Two of these walls stand across the welded frame of a low driverless carrier and hold up a 20 mm square rail along each side, centred 330 mm from the middle line with its underside 297.5 mm above the floor. Each stands on the base plate at 31 mm, between doors whose inner faces lie 348.5 mm out; the lifting platform's skirt, from 314.5 to 316 mm out, sinks to 246 mm, and a sounder flush with the side, 78 mm square and centred at 271 mm, laps 8 mm past the wall and is screwed to it 330 mm out, at heights of 252 and 280. Cables cross at 272 mm, 78 and 108 mm to one side and 81 and 111 to the other, in snap bushings for a 20 mm hole in 3 mm sheet; 400 walls are needed a year.

The snap bushings settle the thickness: 3 mm S355 sheet, cut flat by laser and welded to plate and rails.

An ear 20 mm wide rises under each rail. Inside it, a slot from 310 to 320 mm takes the skirt, with 4 mm or more on each side and its floor at 238, 8 mm below the lowest skirt. From 230 mm upward the outer edge steps in to 340 mm out, because the sounder's front laps past the wall there.

Three windows of 175 x 170 mm take out about 2.1 kg (87 600 mm² x 3 mm). Their corners have a 25 mm radius. They leave 40 mm webs between them and a 55 mm band above, in which the four cable holes lie. Both walls are the same piece, so each has the sounder's holes, though only one uses them.

CAD program (CadQuery, mm):

```python
"""Bulkhead."""

import cadquery as cq

HALF_WIDTH = 350
GROUND_CLEARANCE = 25
BODY_TOP = 320
SKIN = 1.5  # doors, panels, skirt and top covers
CLEAR = {3: 3.4, 4: 4.5, 5: 5.5, 6: 6.6, 8: 9, 10: 11, 12: 13.5}
BASE_T = 6
BASE_TOP = GROUND_CLEARANCE + BASE_T
INSIDE_Y = HALF_WIDTH - SKIN
TUBE = 20
BULKHEAD_T = 3
BULKHEAD_TOP = 290
SKIRT_SLOT = (310, 238)  # inner edge and floor of the slot into which the skirt sinks
RIVET_NUT_HEAD = 1
RAIL_Y, RAIL_Z = 330, BODY_TOP - SKIN - RIVET_NUT_HEAD - TUBE / 2
BUSHING_D, HARNESS_Z = 20, 272
HARNESS_Y = {"motor": 78, "encoder": 108, "safety": -81, "trunk": -111}
SOUNDER_AT, SOUNDER_SIZE, SOUNDER_SCREWS = (390, 271), 78, [(330, 252), (330, 280)]

ear, rail = RAIL_Z - TUBE / 2, (RAIL_Y - TUBE / 2, RAIL_Y + TUBE / 2)
notch = SOUNDER_AT[1] - SOUNDER_SIZE / 2 - 2
half = [(INSIDE_Y, BASE_TOP), (INSIDE_Y, notch), (rail[1], notch), (rail[1], ear), (rail[0], ear), (rail[0], SKIRT_SLOT[1]), SKIRT_SLOT, (SKIRT_SLOT[0], BULKHEAD_TOP)]

windows = (
    cq.Workplane("YZ")
    .pushPoints([(y, 150) for y in (-215, 0, 215)])
    .rect(175, 170)
    .extrude(BULKHEAD_T)
    .edges("|X")
    .fillet(25)
)

plate = (
    cq.Workplane("YZ")
    .polyline(half + [(-y, z) for y, z in reversed(half)])
    .close()
    .pushPoints([(y, HARNESS_Z) for y in HARNESS_Y.values()])
    .circle(BUSHING_D / 2)
    .pushPoints([(-y, z) for y, z in SOUNDER_SCREWS])
    .circle(CLEAR[4] / 2)
    .extrude(BULKHEAD_T)
    .cut(windows)
)

result = plate
```
